- Top flange of the fixed plinth under a robot arm. The arm's drum base bolts down on it and must lift off again.
- Below: a steel shell, 400 mm outside and 390 mm inside, is joined to the underside.
- Above: a flange 15 mm thick with four 13.5 mm holes, 90° apart on a 530 mm circle. M12 × 30 bolts enter from above, and one person must be able to tighten them.
- A Ø76 motor hangs through the middle. Its axis is 140 mm from the centre and can be set 3 mm either way.
- Loads: 225 N·m of overturning and 270 N·m of twist about the upright axis.
- Indoors. One a year.

The bolts sit well outside the shell, so I make a flat ring with four lugs rather than a full disc of 580 mm. It is laser-cut from 15 mm S235, which welds readily to the shell.

The M12 threads are cut straight into the lugs. A 30 mm bolt passes the upper flange and fills all 15 mm of thread. The loads are small: 225 N·m across 530 mm is about 425 N on a bolt, and the twist adds 255 N of shear to each. Lugs 50 mm wide leave 19 mm of steel round each thread.

The motor reaches 140 + 38 + 3 = 181 mm from the centre, so a 380 mm bore clears it by 9 mm. An outside of 450 mm leaves a 25 mm ledge round the shell for the weld. The lugs run into the ring with 8 mm fillets.

The part in FreeCAD (millimetres):

```python
"""Plinth ring."""

import FreeCAD as App
import Part
from FreeCAD import Vector
from math import asin, cos, degrees, radians, sin, sqrt

RING_T = 15
RING_D, RING_BORE, LUG_R, LUG_W = 450, 380, 265, 50


def polar(r, angle, z=0.0):
    return Vector(r * cos(radians(angle)), r * sin(radians(angle)), z)


outside = RING_D
bore = RING_BORE
lug_r = LUG_R
thickness = RING_T
hole = 12
fillet_r = 8

# Centre of the fillet between a lug's side and the ring's outside
half_w = LUG_W / 2
fillet_y = half_w + fillet_r
fillet_x = sqrt((outside / 2 + fillet_r) ** 2 - fillet_y ** 2)
fillet_angle = degrees(asin(fillet_y / (outside / 2 + fillet_r)))
fillet_mid = Vector(fillet_x, fillet_y, 0) + polar(fillet_r, 225 + fillet_angle / 2)

# A quarter of the outline: one lug and the outside up to the next lug
quarter = [
    Part.Arc(
        polar(outside / 2, -fillet_angle),
        Vector(fillet_mid.x, -fillet_mid.y, 0),
        Vector(fillet_x, -half_w, 0),
    ).toShape(),
    Part.LineSegment(Vector(fillet_x, -half_w, 0), Vector(lug_r, -half_w, 0)).toShape(),
    Part.Arc(
        Vector(lug_r, -half_w, 0),
        Vector(lug_r + half_w, 0, 0),
        Vector(lug_r, half_w, 0),
    ).toShape(),
    Part.LineSegment(Vector(lug_r, half_w, 0), Vector(fillet_x, half_w, 0)).toShape(),
    Part.Arc(
        Vector(fillet_x, half_w, 0),
        fillet_mid,
        polar(outside / 2, fillet_angle),
    ).toShape(),
    Part.Arc(
        polar(outside / 2, fillet_angle),
        polar(outside / 2, 45),
        polar(outside / 2, 90 - fillet_angle),
    ).toShape(),
]
plan = Part.Wire([
    edge.rotated(Vector(0, 0, 0), Vector(0, 0, 1), angle)
    for angle in (0, 90, 180, 270)
    for edge in quarter
])

part = Part.Face(plan).extrude(Vector(0, 0, thickness))
part = part.cut(Part.makeCylinder(bore / 2, thickness))
for angle in (0, 90, 180, 270):
    part = part.cut(Part.makeCylinder(hole / 2, thickness, polar(lug_r, angle)))

result = part
Part.show(result)
```
